A hire robot's plain box head needs an outline that spectators recognise from the stands. Two ears give it; this is the one on the robot's right.

Datum: the head's flat right side. Outward is away from the head, y to the back and z up from the neck's nodding axis.

- The side covers y = -84 to 72 and z = -31 to 63. Its wall is 2.5 mm thick.
- It has two 5.4 mm holes, at (y, z) = (10, 25) and (45, 40). The ear is bonded on.
- Room: up to 35 mm above the crown, 35 mm behind the head and 20 mm outward.
- The ear has to show from in front, from the side and from behind.
- It gets knocked in falls and pulled by children, and its weight sits at the top of a running robot.
- One per robot, 100 a year, painted white.

To be seen from every side, the ear sweeps up and back past the box: 27 mm above the crown and 26 mm behind it, before the corners are rounded. It also thickens, from 8 mm at its lowest point to 16 at the top, so that it reads from in front.

Weight up there is unwelcome. Where the head's side covers it, the ear is a shell with 2 mm walls, open toward the head, which closes it. The part that stands free is solid, because it shows on both faces and takes the knocks.

Two pegs, 5 mm across and 2.5 long, place it in the side's holes and help the adhesive against a pull. Inside the shell they stand on 9 mm columns that reach the outer wall. The outline's five corners are rounded by 3 mm, for hands and for paint. Those rounds alone would leave the long edges sharp, just where children grasp the ear and paint wears through. So these are rounded by 1 mm, all round the outer face, and round the inner face where the ear stands free. The rim that lies on the head stays square, to bond on the full 2 mm of its wall.

A wedge that is half shell and half solid would sink and warp in a mould. Printed in PA12 it comes out in one piece without tooling, and is then painted.

The part in build123d (millimetres):

```python
"""Right ear."""

from build123d import *

X = Vector(1, 0, 0)
WALL = 2.5
HEAD_FRONT = -84
HEAD_BACK = 72
HEAD_LOW = -31
HEAD_TOP = 63
EAR = [(-34, 23), (64, 90), (98, 60), (48, -3), (14, -15)]
EAR_ROOT, EAR_TIP, EAR_PEGS, PEG_D = 8, 16, [(10, 25), (45, 40)], 5
EAR_EDGE = 1  # round of the long edges
UP = (Align.CENTER, Align.CENTER, Align.MIN)


def block(xs, ys, zs, mode=Mode.ADD):
    with Locations((sum(xs) / 2, sum(ys) / 2, sum(zs) / 2)):
        Box(*(abs(b - a) for a, b in (xs, ys, zs)), mode=mode)


def drill(points, into, d, depth, mode=Mode.SUBTRACT):
    with Locations(*[Plane(p, z_dir=into) for p in points]):
        Cylinder(d / 2, depth, align=UP, mode=mode)


def boss(points, toward, d, height):
    drill(points, toward, d, height, Mode.ADD)


def ear_body(inset):
    """A wedge that thickens toward its tip."""
    heights = [z for _, z in EAR]
    with BuildPart() as wedge:
        with BuildSketch(Plane.YZ) as outline:
            Polygon(*EAR[::-1], align=None)
            fillet(outline.vertices(), 3)
            if inset:
                offset(amount=-inset)
        extrude(amount=EAR_TIP)
        split(bisect_by=Plane((EAR_ROOT - inset, 0, min(heights)), z_dir=(min(heights) - max(heights), 0, EAR_TIP - EAR_ROOT)))
    return wedge.part


def make_left_ear():
    """Hollow where the head's side closes it."""
    with BuildPart() as room:
        add(ear_body(2))
        block((0, EAR_TIP), (HEAD_FRONT, HEAD_BACK - 4), (HEAD_LOW, HEAD_TOP - 4), Mode.INTERSECT)
    covered = (-1, EAR_TIP + 1), (HEAD_FRONT, HEAD_BACK), (HEAD_LOW, HEAD_TOP)
    with BuildPart() as free:
        add(ear_body(0))
        fillet(free.faces().sort_by(Axis.X)[0].edges(), EAR_EDGE)
        block(*covered, Mode.SUBTRACT)
    with BuildPart() as ear:
        add(ear_body(0))
        add(room.part, mode=Mode.SUBTRACT)
        boss([(0, y, z) for y, z in EAR_PEGS], X, PEG_D + 4, EAR_TIP)
        add(ear_body(0), mode=Mode.INTERSECT)
        block(*covered, Mode.INTERSECT)  # on the head the rim stays square, for the bond
        add(free.part)
        fillet(ear.faces().sort_by(Axis.X)[-1].edges(), EAR_EDGE)
        boss([(0, y, z) for y, z in EAR_PEGS], -X, PEG_D, WALL)
    return ear.part


with BuildPart() as ear:
    add(make_left_ear())
    mirror(about=Plane.YZ, mode=Mode.REPLACE)

result = ear.part
```
